On a sliding pipe clamp, a hollow horn sticks out sideways from the ring and is pushed by a hydraulic cylinder. Its underside needs closing.

Sizes are from the pipe axis. The horn's two cheeks are 120 mm apart inside, and their lower edge is 85 mm below the axis. Inboard, the floor meets a curved band of 720 mm outside radius. Outboard it meets an upright plate whose inner face is 960 mm out. A guide sleeve passes above; its underside is 15 mm below the axis.

The cylinder pushes along the pipe with up to 62 kN. Assume that the floor alone carries this shear between the cheeks.

Rain gets in from above. It should run on into the ring's hollow below, which has its own drain. The ring's outer skin meets the floor from 846 mm outward. 120 wanted each year.

The load makes this a web between two flanges, the cheeks, so it has to be a full plate welded on all sides and not a loose cover. I choose 10 mm S355. Across its weakest line, through the drain hole, 108 × 10 mm remain, and 62 kN gives 57 MPa.

It is 120 mm wide and 244 mm long, from 716 mm to 960 mm out. The inner end is cut square, placed so that its upper edge just touches the curved band when the plate lies flush with the cheeks' lower edge. The gap under that edge is only about 1 mm, which the weld fills, so no bevel is needed.

A 12 mm drain hole sits 800 mm out. That is inboard of the ring's skin, so water drops into the ring's hollow. The plate is laser-cut, welded and painted with the ring.

The model, in CadQuery:

```python
"""Horn floor. x counts out from the pipe axis; z = 0 is the upper face, 75 mm below that axis, and z points down."""

from math import sqrt
import cadquery as cq

PLATE = 10
HEAVY = 20
BORE_R = 700
RING_W = 140
RING_X = 980
SPAN = RING_W - 2 * PLATE  # between the cheeks
HORN_DOWN = 85
DRAIN_D = 12
TENON_X = 800
BAND_R = BORE_R + PLATE
WALL_X = RING_X - HEAVY


def on_circle(r, y):
    return (sqrt(r**2 - y**2), y)


start = on_circle(BAND_R + PLATE, HORN_DOWN - PLATE)[0]

result = (
    cq.Workplane("XY")
    .center((start + WALL_X) / 2, 0)
    .rect(WALL_X - start, SPAN)
    .extrude(PLATE)
    .cut(cq.Workplane("XY").center(TENON_X, 0).circle(DRAIN_D / 2).extrude(PLATE))
)
```
